Water can drip past a depth camera where it passes through the front window of a rover's cabin. We need a seal there that doesn't push the camera out of line.

The camera is 90 x 25 mm with fully round ends and sits level on its own bracket. The window leans back 25° and is 3 mm thick. Its hole is 91.6 x 29.8, also with round ends, and the seal sits on the flat back. Above the hole there are 11 mm of room up to a fold, and more on the other sides; the window's edge can follow your outline there.

The camera is pushed in once from behind, and rarely comes out again. -10 to 40 °C. One per rover, 300 a year.

A soft collar seals without steering the camera, so this is 3 mm closed-cell foam. It is laser cut, with adhesive on the side toward the window.

The opening is cut slightly small, so that halfway through its thickness the foam grips the body by at least 0.3 mm all round. Along the leaning window the 25 mm body measures 25 / cos 25° = 27.6 mm. The opening is therefore 89.4 x 27.0 with round ends. The camera's own ends are slightly oval along the slope, so the grip rises to 0.6 mm there, which soft foam takes.

The cut is square to the foam while the camera passes at 25°. Through 3 mm the body shifts by 1.4 mm, so the foam is squeezed harder at one face and may stand off a little at the other. It still touches all the way round, which is enough against drips. For that the collar must be stuck on with its middle 1.4 mm further up the slope than the hole's, because the level camera passes the foam that much higher. The upper edges of the hole and of the foam's opening are then flush.

The collar is a little over 6 mm wide, 102 x 39.6 outside. That covers the gap at the window's hole and leaves a band for the adhesive.

CAD program (CadQuery, mm):

```python
"""Camera seal. A foam collar on the back of the pane, which grips the camera.
The origin lies on the pane's back, square to the pane behind the middle of the lower edge of the cabin's window opening, not at the camera's hole.
y runs up the slope, and the face on z = 0 is stuck to the pane."""

import math
import cadquery as cq

CABIN_SLOPE = 25
FRONT_WINDOW, FRONT_PANE_T = [(96, 96), (108, 113), (100, 170)], 3  # the cabin's opening: half widths, and heights above the cabin's underside; then the pane's thickness
CAMERA_SEAL_T = 3
CAMERA_SEAL_W = 6
CAMERA_GRIP = 0.3
CAMERA = (90, 25, 25)
CAMERA_Z = 156.5


def tan(degrees):
    return math.tan(math.radians(degrees))


CAMERA_SLANT = CAMERA[1] / math.cos(math.radians(CABIN_SLOPE))  # its height along the slope


def camera_middle(depth):
    """Where the camera's axis passes that far behind the pane's front face, up the slope from the lower edge of the cabin's opening."""
    return 0, (CAMERA_Z - FRONT_WINDOW[0][1]) / math.cos(math.radians(CABIN_SLOPE)) + depth * tan(CABIN_SLOPE)


seal = (
    cq.Workplane("XY")
    .center(*camera_middle(FRONT_PANE_T + CAMERA_SEAL_T / 2))
    .slot2D(CAMERA[0] + 2 * CAMERA_SEAL_W, CAMERA_SLANT + 2 * CAMERA_SEAL_W)
    .slot2D(CAMERA[0] - 2 * CAMERA_GRIP, CAMERA_SLANT - 2 * CAMERA_GRIP)
    .extrude(-CAMERA_SEAL_T)
)

result = seal
```
